Three motors and the electronics of a pool cleaner stay dry in one box, 2.5 m under water. Design its lower part; a cover closes it. Datum: machine centre on the pool floor, z up, mm.

- It stands at z 21, held by four 4.2 screws from below at (±70, ±28).
- The cover lies on it at z 122, over a 3 mm cord seal.
- At each end an 8 mm drive shaft leaves at y 0, z 60, through a 608 bearing (22 x 7) from x 163.5 and a lip seal (24 x 7) outside it. Both fit from outside.
- Gearmotor brackets rest on grommets at (±138, ±28), z 33.5, with 3.5 screws.
- Inside: two gearmotors, 45 across, end to end, and between them a pump motor, 63 across, down to z 27.
- Desiccant bag, 44 x 32, at x -105.
- Room: x ±180, y ±60.
- 12,000 a year.

Water presses on the box with 0.025 MPa, and its long walls are the weak place. In 30 % glass-filled PP, 3.2 mm thick and 98 mm high, they see about 0.5 x 0.025 x 98² / 3.2² = 12 MPa and bow by some 0.4 mm. That plastic takes up hardly any water, so the seats keep their size.

The body is 325 x 81 mm, which leaves about 6 mm on each side of the pump motor. A flange of 354 x 110 mm carries the seal's groove, 2.3 mm deep, which squeezes the cord by 23 %. Sixteen screws stand outside the groove, 56 mm apart along the sides. Every screw hole is blind, so none can leak.

Bearing and lip seal share one stepped boss at each end, so they line up. A moulded seat isn't round enough for either; both steps are moulded 0.6 mm small and then bored, the bearing's to 21.94 mm for a press fit. A low fence holds the desiccant.

The model, in CadQuery:

```python
"""Motor box."""

import math
import cadquery as cq

WALL = 3
DRAFT = 1
CORNER_R, ROOT_R = WALL / 2, 0.8  # inside corners between walls, and at the roots of ribs and bosses
DRIVE_Z = 60
BOX, BOX_Z, BOX_TOP, BOX_WALL = (162.5, 40.5, 12), 21, 122, 3.2
BOX_FLANGE = (177, 55, 16)
BOX_FLANGE_T = 4.4
GASKET = (165.2, 43.2, 14.7)
BOX_SCREWS = [(x, s * 50.5) for x in (-140, -84, -28, 28, 84, 140) for s in (1, -1)] + [(sx * 172.5, sy * 28) for sx in (1, -1) for sy in (1, -1)]
BOX_FEET = [(sx * 70, sy * 28) for sx in (1, -1) for sy in (1, -1)]
SHOULDER_D = 18
BEARING_D = 22
SEAL_D = 24
SEAL_AT = 8
SEAT_L = 16
SEAT_BORED = 21.94
DRIVE_SEAT = 163.5
BRACKET_Z = 36
BRACKET_SCREW = (138, 28)
GROMMET_LIP = 2.5
GROMMET_Z = BRACKET_Z - GROMMET_LIP
SACHET, SACHET_AT = (22, 16, 3), (-105, 0)
PILOT_42 = 3.6
PILOT_35 = 2.8


def tan(degrees):
    return math.tan(math.radians(degrees))


def oblong(size, out=0.0):
    """A rectangle (half width, half length, corner radius), grown by out."""
    return cq.Sketch().rect(2 * (size[0] + out), 2 * (size[1] + out)).vertices().fillet(size[2] + out)


def drafted(size, z0, z1, out=0.0, draft=DRAFT, at=(0, 0)):
    """A prism of that outline at z0, which narrows toward z1 by the draft (widens, if that is negative)."""
    return cq.Workplane("XY", origin=(at[0], at[1], z0)).placeSketch(oblong(size, out)).extrude(z1 - z0, taper=draft)


def pegs(points, d, z0, z1, draft=DRAFT):
    """A boss or a cored hole at each point: d across at z0, narrowing toward z1."""
    height = abs(z1 - z0)
    cone = cq.Solid.makeCone(d / 2, d / 2 - height * tan(draft), height)
    cone = cone.moved(cq.Location((0, 0, z0), (0 if z1 > z0 else 180, 0, 0)))
    return cq.Workplane("XY").pushPoints(points).eachpoint(lambda loc: cone.moved(loc))


def pilots(points, z0, z1):
    """A cored hole for a 4.2 tapping screw at each point."""
    return pegs(points, PILOT_42, z0, z1, 0.55)


def level(x, y, z):
    """Selects the edges at height z that lie within x and y of the middle."""
    return cq.selectors.BoxSelector((-x, -y, z - 0.1), (x, y, z + 0.1), boundingbox=True)


def turned(profile):
    """A profile of (x, radius), turned about the drive shaft, at both ends of the box."""
    return (
        cq.Workplane("XZ", origin=(0, 0, DRIVE_Z))
        .polyline(profile)
        .close()
        .revolve(360, (0, 0, 0), (1, 0, 0))
        .mirror("YZ", union=True)
    )


def seat_bosses(start):
    r = SEAL_D / 2 + 3.3
    end = start + SEAT_L
    return turned([(start - 1, 0), (start - 1, r), (end, r - (SEAT_L + 1) * tan(DRAFT)), (end, 0)])


def seat_bores(start):
    """Holds the bearing and the lip seal, each on its shoulder."""
    bearing_r, seal_r = SEAT_BORED / 2, SEAL_D / 2
    bearing_lead, seal_lead = (BEARING_D + 1) / 2, (SEAL_D + 1) / 2
    seal, end = start + SEAL_AT, start + SEAT_L
    return turned([
        (start - 5, 0),
        (start - 5, SHOULDER_D / 2),
        (start, SHOULDER_D / 2),
        (start, bearing_r),
        (seal - (bearing_lead - bearing_r) / tan(35), bearing_r),
        (seal, bearing_lead),
        (seal, seal_r),
        (end - (seal_lead - seal_r) / tan(35), seal_r),
        (end, seal_lead),
        (end, 0),
    ])


def box_room():
    room = drafted(BOX, BOX_Z + BOX_WALL, BOX_TOP, 0.05 - BOX_WALL, draft=-DRAFT)
    return room.faces("<Z").edges().fillet(1.5)


floor = BOX_Z + BOX_WALL
under_flange = BOX_TOP - BOX_FLANGE_T

part = drafted(BOX, BOX_Z, BOX_TOP - 1, draft=-DRAFT).faces("<Z").edges().fillet(4)
part = part.union(drafted(BOX_FLANGE, BOX_TOP, under_flange))
part = part.union(seat_bosses(DRIVE_SEAT)).cut(seat_bores(DRIVE_SEAT))
part = part.cut(box_room())
part = part.edges(level(165, 45, BOX_TOP)).chamfer(0.5)  # clears the root of the cover's lip
part = part.edges(level(170, 48, under_flange)).fillet(CORNER_R)
part = part.edges("%ELLIPSE").filter(lambda e: abs(e.Center().x) > 162).fillet(ROOT_R)  # round the seats' bosses

groove = drafted(GASKET, BOX_TOP, BOX_TOP - 2.3, 2, draft=2).cut(drafted(GASKET, BOX_TOP, BOX_TOP - 2.3, -2, draft=-2))
part = part.cut(groove)
part = part.edges(level(175, 53, BOX_TOP - 2.3)).fillet(0.5)

part = part.union(pegs(BOX_SCREWS, 8.6, under_flange, BOX_TOP - 15.5))
part = part.cut(pilots(BOX_SCREWS, BOX_TOP, BOX_TOP - 13.5))

# holds the desiccant
sachet = drafted(SACHET, floor, floor + 7, 1.9, at=SACHET_AT).cut(
    drafted(SACHET, floor, floor + 7, -0.1, draft=-0.6, at=SACHET_AT)
)
part = part.union(sachet)

# blind from below, so that the box stays tight
part = part.union(pegs(BOX_FEET, 9, floor, BOX_Z + 14))
part = part.cut(pilots(BOX_FEET, BOX_Z, BOX_Z + 11.5))

bracket_screws = [(sx * BRACKET_SCREW[0], sy * BRACKET_SCREW[1]) for sx in (1, -1) for sy in (1, -1)]
part = part.union(pegs(bracket_screws, 9.4, floor, GROMMET_Z))
part = part.cut(pegs(bracket_screws, PILOT_35, GROMMET_Z, floor - 0.3, 0.55))

floor_roots = part.edges(level(150, 34, floor)).vals()
screw_roots = part.edges(level(180, 60, under_flange)).edges("%CIRCLE").filter(lambda e: e.radius() < 5).vals()
part = part.newObject(floor_roots + screw_roots).fillet(ROOT_R)

result = part
```
